- Floor of a small walking robot's torso. The torso walls stand on it and both legs hang from it.
- Datum: neck axis, x forward, y left, z up.
- Above: four wall posts with M2 threads at x = -8.2 and 8, y = ±24.85.
- Below: two hip blocks, each 32.2 mm long (x = -17.5 to 14.7) and 10 wide, centred on y = ±18.1, with M2 threads at x = -10.4 and 7.6.
- Side plates close the torso at y = ±26.7; the floor may touch them.
- After assembly, a screwdriver with a 5 mm shaft must pass straight up the neck axis.
- Load: a stalled hip servo puts 0.6 N m about the x axis into one hip block.
- Dry indoor use; 100 a year.

The floor has to join eight threads in one plane and let a screwdriver through. Nothing on it stands up or steps, so a flat plate of 6061-T6 is enough. It is laser cut, and its holes are finished in a jig.

It measures 33.5 x 53.4 mm, which covers the hip blocks' full length and fills the space between the sides. The window is 20 x 22 mm with 3 mm corners. It clears the driver easily and takes out about 1.8 g.

Thickness is 1.5 mm. If the whole 0.6 N m went through the 13.5 mm of plate left beside the window, the stress would be 600 / (13.5 x 1.5² / 6) = 119 MPa, about half of the alloy's yield.

All eight holes are 2.2 mm for M2. The wall screws are countersunk from below and the hip screws from above, so each set is driven from its free side.

The model, in CadQuery:

```python
"""Bottom plate."""

import cadquery as cq

M16 = 1.6
M2 = 2
M25 = 2.5
CLEAR = {M16: 1.8, M2: 2.2, M25: 2.7}
SINK = {M16: 2.6, M2: 3.2}
SHEET = 1.5
PLAY = 0.1
SERVO_L, SERVO_W, SERVO_H, SERVO_NOSE = 23, 12, 21, 6
SERVO_TAIL = SERVO_L - SERVO_NOSE
SERVO_ROOM = 0.2  # room for servo cases that are over size
HORN_Z = 7.9
FLANGE_T = 0.8
END_PLAY = 0.3
IDLER_WALL = 3.5
IDLER_Z = -SERVO_H - SERVO_ROOM - IDLER_WALL
DRIVE_CHEEK_Z = HORN_Z - SHEET / 2
IDLER_CHEEK_Z = IDLER_Z - FLANGE_T - END_PLAY - SHEET / 2
YOKE_MID = (DRIVE_CHEEK_Z + IDLER_CHEEK_Z) / 2
LEG_Y = 23
LEG_X = 6
CARRIER_REAR = -SERVO_TAIL - PLAY
TAB_T = 2.2
ROLL_SEATS = {"ankle": -TAB_T - PLAY - SERVO_TAIL, "hip": -TAB_T - PLAY - SERVO_NOSE}
HIP_Y = LEG_Y + YOKE_MID - ROLL_SEATS["hip"]
LEG_YOKE_X = LEG_X + CARRIER_REAR - YOKE_MID
SHIELD_SCREWS = [(0.5, 13.5), (6.5, 13.5)]
HIP_BASE_SCREWS = 18
HIP_BASE_Y = HIP_Y - (SHIELD_SCREWS[0][0] + SHIELD_SCREWS[1][0]) / 2
TORSO_IN = 26.7
WALL_T = 4
POST_W = 3.7
WALL_X, REAR_WALL_X = SERVO_W / 2, -SERVO_W / 2 - SERVO_ROOM  # the inner faces
WALL_SCREWS_X = (REAR_WALL_X - WALL_T / 2, WALL_X + WALL_T / 2)
POST_Y = TORSO_IN - POST_W / 2
BOTTOM_X, BOTTOM_WINDOW = (-17.5, 16), (20, 22)  # a driver reaches the neck's centre screw through the window


def post_points():
    return [(x, s * POST_Y) for x in WALL_SCREWS_X for s in (-1, 1)]


def hip_base_points():
    return [(LEG_YOKE_X + i * HIP_BASE_SCREWS / 2, j * HIP_BASE_Y) for i in (-1, 1) for j in (-1, 1)]


def rounded_plate(length, width, radius):
    return (
        cq.Workplane("XY", origin=(sum(BOTTOM_X) / 2, 0, 0))
        .rect(length, width)
        .extrude(SHEET)
        .edges("|Z")
        .fillet(radius)
    )


def make_bottom_plate():
    return (
        rounded_plate(BOTTOM_X[1] - BOTTOM_X[0], 2 * TORSO_IN, 1)
        .cut(rounded_plate(*BOTTOM_WINDOW, 3))
        .faces("<Z")
        .workplane(origin=(0, 0, 0))
        .pushPoints(post_points())
        .cskHole(CLEAR[M2], SINK[M2], 90)
        .faces(">Z")
        .workplane(origin=(0, 0, 0))
        .pushPoints(hip_base_points())
        .cskHole(CLEAR[M2], SINK[M2], 90)
    )


result = make_bottom_plate()
```
